An operator in gloves opens and shuts a small high-pressure valve with this wheel, which needs 7.5 N m at full pressure, with no more than 200 N at the rim, and must survive 18 N m. Its seat on the drive sleeve is the datum: a hexagon 14.9 mm across flats rises 9.8 mm from there; a nut and a 37 mm nameplate clamp the hub at 10.3 mm; a thrust washer, 18.2 mm inside and 23 mm outside, takes 7.2 kN from the hub's underside; and the yoke's shoulders, 48 mm wide, lie 4.7 mm below. Neighbouring pipes leave a 110 mm circle, the wheel gets knocks in transport and waits in a dry store, and 20,000 are wanted a year.

I make it 98.5 mm over the grips, so 7.5 N m takes about 180 N at a grip's centre, 41 mm out. Five round knobs, 15.5 mm across, on an 81 mm rim give a glove something to catch.

Knobs, rim and spokes in one piece point to a casting. Sand-cast ductile iron bears knocks that could crack grey iron. The rim lies 14.3 mm above the hub's seat, which leaves room for fingers over the yoke, so the five spokes dip to the hub. With the mould parted flat at the rim, a core forms the hollow above them. Spokes are 7 mm wide and thicken from about 4 mm at the hub to 5 mm, with 1.5 mm blends at rim and knobs.

The hub is faced on both sides, drilled, and broached to a 15 mm hexagon. Its top widens to 40 mm to carry the nameplate. A raised double arrow marks the rim, and phosphate protects the iron in store.

The model, in CadQuery:

```python
"""Handwheel. Heights (_z) are measured from the axis of the valve's pipe; the hub's seat on the drive sleeve is at hub_z, 128.7 mm up."""

from math import cos, degrees, radians, sin
import cadquery as cq

boss_top_z = 128
washer_z = boss_top_z - 0.7  # floor of the upper washer's recess
washer_t = 1
end_play = 0.4
drive_af = 15
hub_z, hub_d, hub_step_z, hub_step = washer_z + washer_t + end_play, 28.5, 131.5, 0.7
plate_z, plate_d, plate_top_z = 134.5, 40, 139
rim_d, rim_w, rim_z = 81, 6.5, 143
knobs, knob_d, knob_circle_d, knob_z, knob_top, knob_edge = 5, 15.5, 82.5, rim_z, 4.5, 20  # the ball turns into its flat top at knob_edge degrees
spoke_w, spoke_rows = 7, [(16, 136.6, 3.5), (20.5, 137, 4.2), (28, 140, 5), (37.5, rim_z, 5)]  # radius, height, thickness
arrow_at, arrow_arc, arrow_w, arrow_h, arrow_head = 144, 26, 1.6, 0.8, 2.6  # the raised double arrow between two knobs
seam = 0.25  # what fettling leaves of the parting line round rim and knobs


def corners(part, inside):
    """A part's sharp edges: the inside corners, or the outside ones."""
    def wanted(edge):
        point = edge.positionAt(0.4)
        normals = [face.normalAt(point) for face, rim in rims if any(edge.isSame(other) for other in rim)]
        a, b = normals[0], normals[-1]
        return degrees(a.getAngle(b)) > 14 and solid.isInside(point + (a - b).normalized() * 0.05) == inside
    solid = part.val()
    rims = [(face, face.Edges()) for face in part.faces().vals()]
    return part.edges().filter(wanted)


def soft_square(workplane, width, height):
    """The full, rounded section of the wheel's rim and spokes."""
    points = [(1, 0), (0.8, 0.8), (0, 1), (-0.8, 0.8), (-1, 0), (-0.8, -0.8), (0, -1), (0.8, -0.8)]
    ways = [cq.Vector(-y * width, x * height, 0).normalized() for x, y in points]
    return workplane.spline([(x * width / 2, y * height / 2) for x, y in points],
                            tangents=ways, periodic=True, scale=False, makeWire=True)


def polar(radius, angle):
    """The point at a radius and an angle in degrees."""
    return radius * cos(radians(angle)), radius * sin(radians(angle))


def wheel_form():
    """The handwheel as cast: five knobs on a rim, and five spokes that dip to the hub."""
    r = knob_d / 2
    crown_r = (knob_top - r * sin(radians(knob_edge))) / (1 - sin(radians(knob_edge)))
    crown_x = (r - crown_r) * cos(radians(knob_edge))
    crown_y = knob_top - crown_r
    crown_mid = polar(crown_r, (knob_edge + 90) / 2)
    knob = (
        cq.Workplane("XZ", origin=(0, 0, knob_z))
        .moveTo(0, -r)
        .threePointArc(polar(r, (knob_edge - 90) / 2), polar(r, knob_edge))
        .threePointArc((crown_x + crown_mid[0], crown_y + crown_mid[1]), (crown_x, knob_top))
        .lineTo(0, knob_top)
        .close()
        .revolve(360, (0, 0), (0, 1))
    )

    spoke = cq.Workplane(obj=cq.Solid.makeLoft(
        [soft_square(cq.Workplane("YZ", origin=(r, 0, z)), spoke_w, t).val() for r, z, t in spoke_rows]))

    hub = (
        cq.Workplane("XZ")
        .polyline([(0, hub_z), (hub_d / 2 - 0.5, hub_z), (hub_d / 2 - 0.3, hub_step_z), (hub_d / 2 + hub_step - 0.3, hub_step_z),
                   (hub_d / 2 + hub_step, plate_z), (plate_d / 2, plate_z), (plate_d / 2 - 0.4, plate_top_z), (0, plate_top_z)])
        .close()
        .revolve(360, (0, 0), (0, 1))
        .edges("%CIRCLE")
        .filter(lambda edge: abs(edge.Center().z - plate_z) < 0.01)
        .fillet(1.5)
    )
    r = (rim_d - rim_w) / 2
    rim = soft_square(cq.Workplane("XZ", origin=(r, 0, rim_z)), rim_w, rim_w).revolve(360, (-r, 0), (-r, 1))
    form = hub.union(rim)

    for limb, radius in ((knob, knob_circle_d / 2), (spoke, 0)):
        limbs = (
            cq.Workplane("XY")
            .polarArray(radius, 180, 360, knobs)
            .eachpoint(lambda place: limb.val().moved(place))
        )
        form = form.union(limbs)
        form = (
            corners(form, inside=True)
            .filter(lambda edge: edge.positionAt(0.5).z > hub_step_z + 1)
            .fillet(1.5)
        )

    # arrow
    arrow_z = rim_z + rim_w / 2 - 1
    start, end = arrow_at - arrow_arc / 2, arrow_at + arrow_arc / 2
    inner, outer = r - arrow_w / 2, r + arrow_w / 2
    arrow = (
        cq.Workplane("XY", origin=(0, 0, arrow_z))
        .moveTo(*polar(inner, start))
        .threePointArc(polar(inner, arrow_at), polar(inner, end))
        .lineTo(*polar(outer, end))
        .threePointArc(polar(outer, arrow_at), polar(outer, start))
        .close()
        .extrude(1 + arrow_h)
    )
    for angle, way in ((start, -90), (end, 90)):
        head = (
            cq.Workplane("XY", origin=(r, 0, arrow_z))
            .transformed(rotate=(0, 0, way))
            .polygon(3, 2 * arrow_head)
            .extrude(1 + arrow_h)
            .rotate((0, 0, 0), (0, 0, 1), angle)
        )
        arrow = arrow.union(head)
    return form.union(arrow)


parting = (
    cq.Workplane("XY", origin=(0, 0, rim_z))
    .circle(rim_d / 2 + seam)
    .extrude(seam, both=True)
    .polarArray(knob_circle_d / 2, 180, 360, knobs)
    .circle(knob_d / 2 + seam)
    .extrude(seam, both=True)
    .cut(cq.Workplane("XY", origin=(0, 0, rim_z)).circle(rim_d / 2 - rim_w / 2).extrude(seam, both=True))
)
drive = (
    cq.Workplane("XY", origin=(0, 0, hub_z))
    .polygon(6, drive_af / cos(radians(30)))
    .extrude(plate_top_z - hub_z)
)

result = wheel_form().union(parting).cut(drive)
```
